A slide-on tool battery meets its robot through two flat contacts; this is one of them. Datum: the face of the wall that carries the dock, and the front face of the dock's end block, where the pack stops.

The pack's sprung contact takes a blade 0.8 mm thick, up to 13 mm deep, at heights of 12 to 21 mm over the wall. The end block is 8 mm thick. Behind it, the lead arrives on a standard 6.3 x 0.8 mm push-on terminal with its axis 17 mm over the wall; its insulating sleeve is 8.1 mm wide. The dock has a slot, open toward the wall and closed 20.4 mm above it, that can hold the piece once the dock is screwed on. It carries 13 A for minutes and 20 A for seconds, in damp air, through many pack changes. 600 a year.

Contact and terminal both want 0.8 mm metal, so one flat piece can be both, with no joint between them. I cut it by laser from 0.8 mm brass strip, which conducts well and is springy enough, and tin it against damp.

It reaches 12 mm into the pack, passes the 8 mm block, and ends in a 9 mm tab: 29 mm in all. The tab has the standard's 1.6 mm hole, in which the terminal snaps, and clipped corners. Beside that hole, 4.7 x 0.8 mm carries 20 A at 5.3 A/mm².

The blade goes down to the wall and stands on it. Its top, at 20.15 mm, lies just under the slot's closed end, so it is shut in without screws or glue. The foot runs on under the tab, 11.5 mm high, and leaves 2.35 mm below the tab for the terminal's sleeve. The corner that enters the pack is rounded by 2 mm, but that is no lead-in to a contact that grips the blade's faces. Left square across its 0.8 mm, the front edge would scrape the contact at every pack change. So I chamfer it by 0.25 mm on both faces, after the laser and before the tin, which leaves a nose 0.3 mm thick to part the contact. On the round the chamfer runs out at 19.1 mm over the wall; the square edge above that lies further back, and enters a contact that the chamfer has already opened.

The model, in CadQuery:

```python
"""Dock blade. It goes in from the dock's back. Its foot, on y = 0, stands on the wall, and the dock's block bridges its top.

The block's front face lies at x = 30.3, and the pack is on the side toward -x.
"""

import cadquery as cq

SLIDE_T = 5
SLIDE_PLAY = 0.3
SLIDE_TO = 30
DOCK_BASE = 12
BLOCK_L = 8
BLADE_L = 12
BLADE_FOOT = 11.5
BLADE_LEAD_IN = 0.25  # chamfer of the front edge, on both faces, cut before tinning
TAB_W, BLADE_T, TAB_L = 6.3, 0.8, 9  # DIN 46244 push-on tab
TAB_HOLE = 1.6
RECEPTACLE_GAP = 1
PIP_Z = 4
BLOCK_FROM = SLIDE_TO + SLIDE_PLAY
BLADE_Z = DOCK_BASE + SLIDE_T
BLADE_FROM, BLADE_TO = BLOCK_FROM - BLADE_L, BLOCK_FROM + BLOCK_L + TAB_L

root, top, under = BLOCK_FROM + BLOCK_L, BLADE_Z + TAB_W / 2, BLADE_Z - TAB_W / 2
foot_corners = cq.selectors.BoxSelector((BLADE_FROM - 1, -1, -1), (BLADE_TO + 1, BLADE_FOOT + 1, BLADE_T + 1))
blade = (
    cq.Workplane("XY")
    .polyline([(BLADE_FROM, 0), (BLADE_TO, 0), (BLADE_TO, BLADE_FOOT), (root, BLADE_FOOT), (root, under),
               (BLADE_TO - 1, under), (BLADE_TO, under + 1), (BLADE_TO, top - 1), (BLADE_TO - 1, top), (BLADE_FROM, top)])
    .close()
    .extrude(BLADE_T)
    .edges("|Z").edges(foot_corners).fillet(0.5)
    .edges("|Z").edges(cq.selectors.NearestToPointSelector((root, under, BLADE_T / 2))).fillet(0.5)
    .edges("|Z and <X and >Y").fillet(2)
)

# a wedge, larger than the blade all round, leaves the front edge chamfered
tip = BLADE_FROM + BLADE_LEAD_IN - BLADE_T / 2
wedge = (
    cq.Workplane("XZ")
    .polyline([(tip, BLADE_T / 2), (tip + BLADE_T, -BLADE_T / 2), (2 * BLADE_TO, -BLADE_T / 2),
               (2 * BLADE_TO, 1.5 * BLADE_T), (tip + BLADE_T, 1.5 * BLADE_T)])
    .close()
    .extrude(2 * top, both=True)
)

result = (
    blade.intersect(wedge)
    .faces(">Z").workplane(origin=(root + RECEPTACLE_GAP + PIP_Z, BLADE_Z, 0))
    .hole(TAB_HOLE)
)
```
